A cable conduit comes down onto a robot's outer arm, straight above the elbow motor. Two half-brackets form a bridge over the motor; this is the right one.

Datum: elbow axis, x toward the arm's nose, y to the left, z from the arm's rim.
- Feet: two M6 threads in the rim at x 46 and 68, y −62.
- Conduit fitting: M36 thread on the axis, clamping both halves with a nut below. The left half's 3 mm top plate lies at z 197 to 200, on this part.
- From that plate, M4 studs point down at x 35, y ±14, and M4 cover screws pass at x ±20, y ±23.
- Keep clear: elbow motor, 80 square to z 11, then Ø68 to z 35; another motor from x 81; the cover's inside at y −71.
- An earth wire with an M4 ring terminal ends here.
- Pull of the conduit: 50 N, any direction.
- 400 a year.

The feet stand ahead of the elbow axis and the fitting on it, so the leg has to lean back as it rises. In sheet steel that is only a matter of outline: the laser cuts a leg 38 mm wide at the foot, which widens toward the top.

Two bends make the rest. The toe turns outward, where a key reaches both M6 screws from above. The top plate turns inward across the axis to y +28, under its partner, and takes the Ø36.2 hole for the fitting. Its six smaller holes are Ø4.5, clear of the studs and cover screws.

The leg leans in by 5°, so the bridge narrows toward the top.

With 3 mm sheet, half the pull on a free leg gives 25 × 194/(38 × 3²/6) = 85 MPa at the narrow foot. The closed bridge sees less.

A Ø4 hole in the leg takes a pressed-in earth stud. Zinc plating keeps that contact conductive.

The model, in OpenSCAD:

```openscad
/* Right conduit bracket. x and y are from the elbow axis; z = 0 lies 421 below the arm's rim, which is at RIM. */

$fn = 96;
eps = 0.01;

CLEAR_4 = 4.5;
CLEAR_6 = 6.6;
GLAND_THREAD = 36;
RIM = 421;
COVER_WALL = 3;
TOWER_TOP = 624;
ROOF_SCREWS = [for (x = [-20, 20], y = [-23, 23]) [x, y]];  // round the conduit's fitting, into its bracket
PORTAL_T = 3;
PORTAL_BEND = 3;
PORTAL_X = [46, 68];
PORTAL_FOOT_Y = 62;
PORTAL_TOP_HALF = 35;
PORTAL_LEAN = 5;
PORTAL_TOE = 69;
PORTAL_LAP = 28;
PORTAL_TOP = TOWER_TOP - COVER_WALL;
PORTAL_STUDS = [[35, 14], [35, -14]];
PORTAL_SIDE = [[38, RIM - eps], [76, RIM - eps], [76, 440], [45, 606], [45, PORTAL_TOP], [-27, PORTAL_TOP], [-27, 560], [5, 462], [38, 440]];  // x, height
EARTH_STUD_AT = [20, 486];  // x, height
EARTH_STUD_HOLE = 4;

PORTAL_POSTS = [for (x = PORTAL_X) [x, -PORTAL_FOOT_Y]];
top = PORTAL_TOP - PORTAL_T;  // the left half lies on the right one

function panel_hole(thread) = thread + 0.2;

// Distance of the leg's outer face from the middle, at height z
function leg_y(z) = PORTAL_TOP_HALF + (PORTAL_TOP - z) * tan(PORTAL_LEAN);

module bore(d, z0, z1, at = [[0, 0]]) {
    for (p = at)
        translate([p[0], p[1], z0 - eps])
            cylinder(d = d, h = z1 - z0 + 2 * eps);
}

// All that lies under the sheet's outer face, with its bends; runs on past the sheet's ends
module under_face() {
    margin = 20;
    heel_z = RIM + PORTAL_T;
    offset(r = -PORTAL_BEND) offset(delta = PORTAL_BEND)
        offset(r = PORTAL_BEND + PORTAL_T) offset(delta = -PORTAL_BEND - PORTAL_T)
            polygon([
                [PORTAL_TOE + margin, heel_z],
                [leg_y(heel_z), heel_z],
                [leg_y(top), top],
                [-PORTAL_LAP - margin, top],
                [-PORTAL_LAP - margin, RIM - 2 * margin],
                [PORTAL_TOE + margin, RIM - 2 * margin]
            ]);
}

// The bent sheet: distance from the middle, and height
module section() {
    intersection() {
        difference() {
            under_face();
            offset(delta = -PORTAL_T) under_face();
        }
        translate([-PORTAL_LAP, RIM - 1])
            square([PORTAL_TOE + PORTAL_LAP, top - RIM + 2]);
    }
}

difference() {
    intersection() {
        rotate([90, 0, 90])
            linear_extrude(200, center = true)
                mirror([1, 0]) section();
        rotate([90, 0, 0])
            linear_extrude(200, center = true)
                polygon(PORTAL_SIDE);
    }
    bore(panel_hole(GLAND_THREAD), top - PORTAL_T, top);
    bore(CLEAR_4, top - PORTAL_T, top, concat(PORTAL_STUDS, ROOF_SCREWS));
    bore(CLEAR_6, RIM, RIM + PORTAL_T, PORTAL_POSTS);
    // earth stud, square to the leg
    translate([EARTH_STUD_AT[0], -leg_y(EARTH_STUD_AT[1]), EARTH_STUD_AT[1]])
        rotate([90 - PORTAL_LEAN, 0, 0])
            cylinder(d = EARTH_STUD_HOLE, h = 4 * PORTAL_T, center = true);
}
```
